On the left of a racing quadcopter, a control aerial runs in a plastic tube, 3.1 mm outside and 2 mm inside, that should point about 45 degrees up and midway between backwards and outwards. Design what holds it. It sits on a round neck, 4.4 mm across and 9.2 mm tall, between a 5 mm shoulder below and a roof plate above; the plate's edge is 4.5 mm outboard of the neck's axis. The 0.8 mm aerial wire comes up from inside the body, past the post. In a crash the tube must swing aside, and a hand must be able to turn it back. Rubber-like material isn't available, and 300 are needed a year.

A sleeve that turns on the neck gives way in a crash and has nothing to reset but its angle. It is printed in PETG, 9 mm tall, which leaves 0.2 mm of play under the roof. The bore is 4.3 mm on the 4.4 mm neck, and a 1 mm slit lets the stiff plastic spring open and grip.

The tube's socket rises at 44 degrees. Its axis passes 4.9 mm to one side of the neck's, so the 2 mm passage for the wire misses the 5 mm post by 1.4 mm. The tube leaves the holder outboard of the roof's edge. Its hole is reamed after printing to 3.03 mm, a light press for the 3.1 mm tube, with a 0.6 mm slit underneath to let it give and a flared mouth. The tube stops on a ledge where the hole narrows to 2 mm.

The model, in FreeCAD:

```python
"""Antenna holder left."""

from math import cos, radians, sin

import FreeCAD as App
import Part
from FreeCAD import Vector

BODY_W = 42
NECK_D = 4.4
SLEEVE_D, SLEEVE_H, SLEEVE_BORE, SLEEVE_SLIT = 8.6, 9, NECK_D - 0.1, 1
SOCKET_D, SOCKET_OFF, SOCKET_RUN, SOCKET_DEEP = 6.8, 4.9, 6.5, 8
SOCKET_LIP, SOCKET_L = 2.6, 18.5
TUBE_BORE = 2
TUBE_L = 37
TUBE_RISE = 44
TUBE_SPLAY = 45
TUBE_HOLE, SOCKET_SLIT, SOCKET_LEAD = 3.03, 0.6, 0.6  # reamed, and slit underneath, as the print does not stretch like TPU


def polar(r, angle):
    return r * cos(radians(angle)), r * sin(radians(angle))


def socket_plane(side):
    """Where an antenna tube leaves the top of its holder; z runs along the tube, and x is level."""
    out, across = Vector(*polar(1, TUBE_SPLAY), 0), Vector(*polar(1, TUBE_SPLAY - 90), 0)
    at = out * SOCKET_RUN + across * SOCKET_OFF
    way = out * cos(radians(TUBE_RISE)) + Vector(0, 0, sin(radians(TUBE_RISE)))
    x_dir = Vector(-across.x, -side * across.y, 0)
    z_dir = Vector(side * way.x, way.y, way.z)
    return App.Placement(Vector(side * at.x, at.y, SLEEVE_H), App.Rotation(x_dir, z_dir.cross(x_dir), z_dir, "ZXY"))


def make_antenna_holder_left():
    socket = socket_plane(1).toMatrix()

    holder = Part.makeCylinder(SOCKET_D / 2, SOCKET_L, Vector(0, 0, SOCKET_LIP - SOCKET_L)).transformed(socket)
    holder = holder.common(Part.makeBox(BODY_W, BODY_W, SLEEVE_H, Vector(-BODY_W / 2, -BODY_W / 2, 0)))
    holder = holder.fuse(Part.makeCylinder(SLEEVE_D / 2, SLEEVE_H)).removeSplitter()

    holder = holder.cut(Part.makeCylinder(SLEEVE_BORE / 2, SLEEVE_H))
    slit = Part.makeBox(SLEEVE_D, SLEEVE_SLIT, SLEEVE_H, Vector(0, -SLEEVE_SLIT / 2, 0))
    holder = holder.cut(slit.rotated(Vector(0, 0, 0), Vector(0, 0, 1), TUBE_SPLAY + 90))

    for tool in (
        Part.makeCylinder(TUBE_HOLE / 2, TUBE_L, Vector(0, 0, -SOCKET_DEEP)),
        Part.makeCylinder(TUBE_BORE / 2, TUBE_L, Vector(0, 0, -SOCKET_DEEP - TUBE_L / 2)),
        Part.makeBox(SOCKET_SLIT, SOCKET_D, TUBE_L, Vector(-SOCKET_SLIT / 2, -SOCKET_D, -SOCKET_DEEP)),
        Part.makeCone(TUBE_HOLE / 2, TUBE_HOLE / 2 + SOCKET_LEAD, 2 * SOCKET_LIP, Vector(0, 0, -SOCKET_LIP)),  # lead-in
    ):
        holder = holder.cut(tool.transformed(socket))
    return holder.removeSplitter()


result = make_antenna_holder_left()
Part.show(result)
```
